We need the member that carries the battery across the base frame of a field robot. Two of them lie 150 mm before and behind the frame's middle. Each spans between two side rails of 2 mm steel tube, 40 mm high, whose inner faces are 640 mm apart. The 2 mm floor rests on the side rails, and this member must support it at the same level. Nothing may hang below the side rails, where the crop passes.

Two M6 screws that hold the battery down come through the floor, 139 mm either side of the member's middle, and reach 10.5 mm below the floor's underside. Each member takes half of a 20 kg battery and half of 20 kg of instruments. Allow three times their weight for bumps, 590 N. It lives outdoors in spray. Make 40 a year.

This is a short beam with two threads in its top. The side rails are steel, so I use steel tube and weld it between them, sawn square to 640 mm.

With all 590 N at mid-span, the moment is 590 × 0.64 / 4 = 94 N m. A 30 × 30 × 1.5 tube has about 1.5 cm³, which gives some 63 MPa. That is low for S355, even with the load drawn together at one point. At 30 mm high, with its top level with the side rails, it stays 10 mm above their undersides.

A 1.5 mm wall is too thin to tap M6, so the top wall gets two 9 mm holes for flush rivet nuts, 139 mm either side of the middle. An ordinary rivet nut's head, some 1.5 mm thick, would lift the floor. So would a weld bead, so the welds are ground flush on top. The bottom wall stays whole. The holes are drilled once the frame is welded, so weld shrinkage doesn't move them. Powder coating covers the finished frame.

The part in build123d (millimetres):

```python
"""Cross rail. It lies along z, with its middle on the origin and its top on +y."""

from math import cos, radians, sin
from build123d import *

BODY_W = 760
RAIL_W = 60
RAIL_H = 40
CROSS_RAIL, CROSS_WALL, CROSS_R = 30, 1.5, 3
RIVET_NUT_D = 9
STRAP_X = 139
CUT = Mode.SUBTRACT


def box_section(w, h, wall, r, plane=Plane.XY):
    with BuildSketch(plane) as sketch:
        RectangleRounded(w, h, r)
        RectangleRounded(w - 2 * wall, h - 2 * wall, r - wall, mode=CUT)
    return sketch.sketch


def holes(points, d, plane=Plane.XY):
    with BuildSketch(plane) as sketch:
        with Locations(*points):
            Circle(d / 2)
    return sketch.sketch


def mitre(origin, angle):
    """A saw cut across z, rising towards +x."""
    return Plane(origin, z_dir=(-sin(radians(angle)), 0, cos(radians(angle))))


CROSS_SECTION = (CROSS_RAIL, CROSS_RAIL, CROSS_WALL, CROSS_R)
CROSS_L = BODY_W - 2 * RAIL_W
CROSS_RAIL_NUTS = [(0, -STRAP_X), (0, STRAP_X)]
section = CROSS_SECTION
length = CROSS_L
nuts = CROSS_RAIL_NUTS
mitred = False

with BuildPart() as tube:
    extrude(box_section(*section), length / 2 + RAIL_W * mitred, both=True)
    if mitred:
        split(bisect_by=mitre((0, 0, length / 2), 45), keep=Keep.BOTTOM)
        split(bisect_by=mitre((0, 0, -length / 2), -45), keep=Keep.TOP)
    extrude(holes(nuts, RIVET_NUT_D, Plane.XZ), -RAIL_H, mode=CUT)

result = tube.part
```
